Users of a laboratory centrifuge set speed and time by turning this part, often in wet gloves. It fits an encoder shaft of 6 mm diameter, 4.5 mm over its flat, that ends 16.2 mm above the panel's face; the flat is 12 mm long. The encoder's threaded bush, 7 mm across, stands 3.2 mm above the face. The nearest key begins 22.7 mm from the shaft's axis. The encoder clicks 20 times a turn and needs 10 N mm. The part must hold without a screw, yet pull off for service. It is wiped with 70% ethanol, and 1,500 are needed yearly.

At 28 mm across, the rim needs only 10 / 14 = 0.7 N for a click, and 8.7 mm stay free to the nearest key for a gloved finger. The knob is 17 mm high.

It is injection moulded in ABS. The skirt is a shell with an even wall of about 2 mm, and both its faces lean about 3° so that it leaves the tool.

A boss in the middle takes the shaft. Its bore is round for the first 4 mm, to lead the shaft in, and then D-shaped for 5 mm, to carry the torque. Three small ribs opposite the flat reach 0.15 mm into the shaft's circle. They crush as the knob is pushed on and hold it without a screw.

The shaft's end meets the closed top, which sets the height: the skirt then stands 1.2 mm off the panel and cannot rub. The boss starts 6 mm up, clear of the bush.

CAD program (build123d, mm):

```python
"""Knob. z = 0 is the skirt's lower edge, 1.2 mm above the panel's face."""

from math import cos, radians, sin
from build123d import *

KNOB_D = 28
KNOB_H = 17
CUT = Mode.SUBTRACT


def outline(corners, inset=0):
    """A polygon whose corners are (u, v) or (u, v, radius)."""
    with BuildSketch() as shape:
        Polygon(*[c[:2] for c in corners], align=None)
        for u, v, radius in (c for c in corners if len(c) == 3):
            fillet(shape.vertices().sort_by_distance((u, v, 0))[0], radius)
        if inset:
            offset(amount=-inset, kind=Kind.INTERSECTION)
    return shape.sketch


def turned(corners, angle):
    c, s = cos(radians(angle)), sin(radians(angle))
    return [(u * c - v * s, u * s + v * c, *rest) for u, v, *rest in corners]


def revolved(corners):
    """The solid of a section (r, z) about z."""
    with BuildPart() as solid:
        with BuildSketch(Plane.XZ):
            add(outline(corners))
        revolve()
    return solid.part


def holes(d, places, origin=(0, 0)):
    """Cuts round holes in the open sketch."""
    with Locations(origin), Locations(*places):
        Circle(d / 2, mode=CUT)


def circle_of(radius, count, start=0):
    return [turned([(radius, 0)], start + 360 * k / count)[0] for k in range(count)]


r, ceiling = KNOB_D / 2, KNOB_H - 2
with BuildPart() as knob:
    add(revolved([(r - 2, 0), (r, 0), (r - 1, KNOB_H, 2.5), (0, KNOB_H), (0, 10), (3.1, 10), (3.2, 6), (4.1, 6), (4.2, ceiling, 0.5), (r - 2.9, ceiling, 1)]))
    with BuildSketch(Plane.XY.offset(10)):  # 6 mm D shaft, 4.5 over the flat
        Circle(3.05)
        with Locations((0, 4.5)):
            Rectangle(6, 6, mode=CUT)
        holes(0.8, circle_of(3.25, 6, 30)[3:])  # three crush ribs
    extrude(amount=ceiling - 10, mode=CUT)

result = knob.part
```
